Two halves close round a ring and a strut of a drone's protective ball and tie them together; a red lamp inside must shine out. x is the distance from the ball's vertical axis, z = 0 the ring's mid-plane; mm.

- Ring: x = 176.5 to 185.5, 6 high. Holes of 2.2 at x = 181: two, 10.4 apart, for M2 x 12 screws, and one between them.
- Strut in its soft liner: x = 187.1 to 195, z = ±5.15, running across.
- Lamp board: 14 x 7 x 0.8, upright just outside the strut, wired from the ring's inner side over the strut.
- A half must stay on the ring by itself until screwed.
- Knock on the front at 3 m/s: 860 N inward, estimated. The screws must not carry it.
- Room: x up to 202, z up to ±12.
- One part number for top and bottom; 20,000 a year.

The lamp must shine through and the front takes knocks, so it is translucent polycarbonate, injection moulded.

A shoulder in front of the ring bears on its rim and takes the 860 N. Both halves together offer about 2 × 13.2 × 2.2 = 58 mm², so the pressure is 15 MPa. The force gets there over a roof 10 - 5.15 = 4.85 mm thick. Each half's 430 N enters at the upright front face, about 6 mm below the roof's middle, and bends the roof with 430 × 6 = 2580 N mm. On 17 × 4.85² / 6 = 67 mm³ that makes 39 MPa, and polycarbonate yields at about 60. This is why the clamp is 20 high, of the 24 that the room allows: at 16 the roof would be 2.85 mm thick, and 430 × 5 = 2150 N mm on 17 × 2.85² / 6 = 23 mm³ would make 93 MPa. The front edge is rounded by 3 mm.

For one part number, the hexagonal pockets must serve both ends of a screw. They measure 3.98 mm across flats: an M2 locknut presses in, and a 3.8 mm screw head turns freely. Under each pocket 1.6 mm of plastic remains.

A six-sided peg, 2.26 mm across its corners, goes into the 2.2 mm middle hole. Only the corners crush, which holds the half until its screws are in. The halves stop 0.2 mm apart, so they close on the ring and the liner, not on each other. A slot 3.8 mm wide brings the wires to the board's pocket.

The model, in CadQuery:

```python
"""Clamp half. Its tab is screwed to the ring, and its shoulder takes a level knock into the ring's rim."""

import math
import cadquery as cq

DRAFT, LEAD_IN = 1, 0.4


def sin(angle):
    return math.sin(math.radians(angle))


def cos(angle):
    return math.cos(math.radians(angle))


def tan(angle):
    return sin(angle) / cos(angle)


SIDE_DRAFT = 2
RING_R = 185.5
RING_WIDTH = 9
RING_HEIGHT = 6
CLAMP_WIDTH, CLAMP_HEIGHT, CLAMP_SPLIT, CLAMP_ROUND, CLAMP_BACK_ROUND = 17, 20, 0.2, 3, 0.6  # so high that the roof over the strut bears a knock
CLAMP_BACK_R, CLAMP_FRONT_R, CLAMP_TAB, CLAMP_SCREW_PITCH = 185, 199.4, 1.6, 10.4
CLAMP_POCKET = (3.98, 2.6)  # an ISO 10511 M2 nut is pressed in, the screw's head turns in it
CLAMP_PEG = (2.26, 2.8)  # across the corners, and long; it takes a third hole between each pair in the ring
SHOULDER_PLAY = 0.05  # a clamp's shoulder bears on the ring's rim
CHANNEL_BACK_R, CHANNEL_FRONT_R, CHANNEL_HEIGHT, CHANNEL_CHAMFER = 187.1, 195, 10.3, 2.3
LAMP_BOARD, LAMP_PLAY, LAMP_ROOM, LAMP_LEDGE = (14, 7, 0.8), 0.2, 2.4, 0.8
WIRE_SLOT_WIDTH, WIRE_SLOT_HEIGHT, WIRE_SLOT_FLOOR = 3.8, 5.6, 4.2
RING_MID_R = RING_R - RING_WIDTH / 2
CLAMP_HOLE_ANGLE = math.degrees(math.asin(CLAMP_SCREW_PITCH / 2 / RING_MID_R))
M2_HOLE = 2.2
CLAMP_TOP = RING_HEIGHT / 2 + CLAMP_TAB
CLAMP_TAB_TOP = CLAMP_TOP + CLAMP_POCKET[1]
CLAMP_SCREWS = [(RING_MID_R * cos(CLAMP_HOLE_ANGLE), side * RING_MID_R * sin(CLAMP_HOLE_ANGLE)) for side in (1, -1)]


def clamp_outside():
    """The outer shape of a clamp's half; x is the distance from the ball's axis, z = 0 the ring's middle."""
    seat, top, heel, joint = RING_HEIGHT / 2, CLAMP_HEIGHT / 2, RING_R - RING_WIDTH, CLAMP_SPLIT / 2
    lean = (top - seat) * tan(SIDE_DRAFT)
    block = (
        cq.Workplane("XZ")
        .polyline([(heel, seat), (CLAMP_BACK_R, seat), (CLAMP_BACK_R, joint), (CLAMP_FRONT_R, joint),
                   (CLAMP_FRONT_R, seat), (CLAMP_FRONT_R - lean, top), (CLAMP_BACK_R + lean, top),
                   (CLAMP_BACK_R, CLAMP_TAB_TOP), (heel + (CLAMP_TAB_TOP - seat) * tan(DRAFT), CLAMP_TAB_TOP)])
        .close()
        .extrude(CLAMP_WIDTH, both=True)
        .faces(">Z").edges(">X").fillet(CLAMP_ROUND)
        .faces(">Z").edges("<X").fillet(CLAMP_BACK_ROUND)
    )
    half = [(CLAMP_WIDTH / 2, 0), (CLAMP_WIDTH / 2, seat), (CLAMP_WIDTH / 2 - 2 * lean, 2 * top - seat)]
    sides = (
        cq.Workplane("YZ")
        .polyline(half + [(-y, z) for y, z in half[::-1]])
        .close()
        .extrude(2 * RING_R)
    )
    rim = RING_R + SHOULDER_PLAY
    ring = (
        cq.Workplane("XZ")
        .polyline([(heel, 0), (rim + LEAD_IN / 2, 0), (rim, 2 * LEAD_IN), (rim, seat), (heel, seat)])
        .close()
        .revolve(360, (0, 0, 0), (0, 1, 0))
    )
    return block.intersect(sides).cut(ring)


def clamp_room():
    """The strut's channel, the lamp board's pocket and the way for its wires."""
    top = CHANNEL_HEIGHT / 2
    length, height, thick = [size + 2 * LAMP_PLAY for size in LAMP_BOARD]
    room = (
        cq.Workplane("XZ")
        .polyline([(CHANNEL_BACK_R - LEAD_IN, 0), (CHANNEL_FRONT_R, 0), (CHANNEL_FRONT_R, top - CHANNEL_CHAMFER),
                   (CHANNEL_FRONT_R - CHANNEL_CHAMFER, top), (CHANNEL_BACK_R, top), (CHANNEL_BACK_R, top / 2)])
        .close()
        .extrude(CLAMP_WIDTH / 2, both=True)
    )
    for depth, width in ((thick, length), (LAMP_ROOM, length - 2 * LAMP_LEDGE)):
        room = room.union(
            cq.Workplane("XY")
            .center(CHANNEL_FRONT_R + (depth - CHANNEL_CHAMFER) / 2, 0)
            .rect(depth + CHANNEL_CHAMFER, width)
            .extrude(height / 2, taper=DRAFT / 2)
        )
    end = CHANNEL_FRONT_R + LAMP_ROOM - LAMP_LEDGE
    wire_slot = (
        cq.Workplane("XZ")
        .polyline([(CLAMP_BACK_R - LEAD_IN, 0), (end, 0), (end - LAMP_PLAY, WIRE_SLOT_HEIGHT - 1),
                   (end - 1, WIRE_SLOT_HEIGHT), (CLAMP_BACK_R, WIRE_SLOT_HEIGHT)])
        .close()
        .extrude(WIRE_SLOT_WIDTH / 2, both=True)
    )
    return room.union(wire_slot)


wire_groove = (
    cq.Workplane("XY")
    .box(RING_WIDTH, WIRE_SLOT_WIDTH, CLAMP_TAB_TOP - WIRE_SLOT_FLOOR, centered=(False, True, False))
    .translate((CLAMP_BACK_R - RING_WIDTH, 0, WIRE_SLOT_FLOOR))
)
peg = (
    cq.Workplane("XY", origin=(RING_MID_R, 0, RING_HEIGHT / 2))
    .polygon(6, CLAMP_PEG[0])
    .extrude(-CLAMP_PEG[1])
    .faces("<Z").edges().chamfer(LEAD_IN)
)
screw_holes = (
    cq.Workplane("XY")
    .pushPoints(CLAMP_SCREWS)
    .circle(M2_HOLE / 2)
    .extrude(CLAMP_HEIGHT / 2, both=True)
)
pockets = (
    cq.Workplane("XY", origin=(0, 0, CLAMP_TOP))
    .pushPoints(CLAMP_SCREWS)
    .polygon(6, CLAMP_POCKET[0] / cos(30))
    .extrude(CLAMP_POCKET[1])
)

half = clamp_outside().cut(clamp_room()).cut(wire_groove).union(peg).cut(screw_holes).cut(pockets)
for x, y in CLAMP_SCREWS:
    half = half.cut(
        cq.Workplane("XY", origin=(x, y, CLAMP_TAB_TOP - LEAD_IN))
        .polygon(6, CLAMP_POCKET[0] / cos(30))
        .workplane(offset=LEAD_IN)
        .polygon(6, (CLAMP_POCKET[0] + 2 * LEAD_IN * tan(30)) / cos(30))
        .loft()
    )

result = half
```
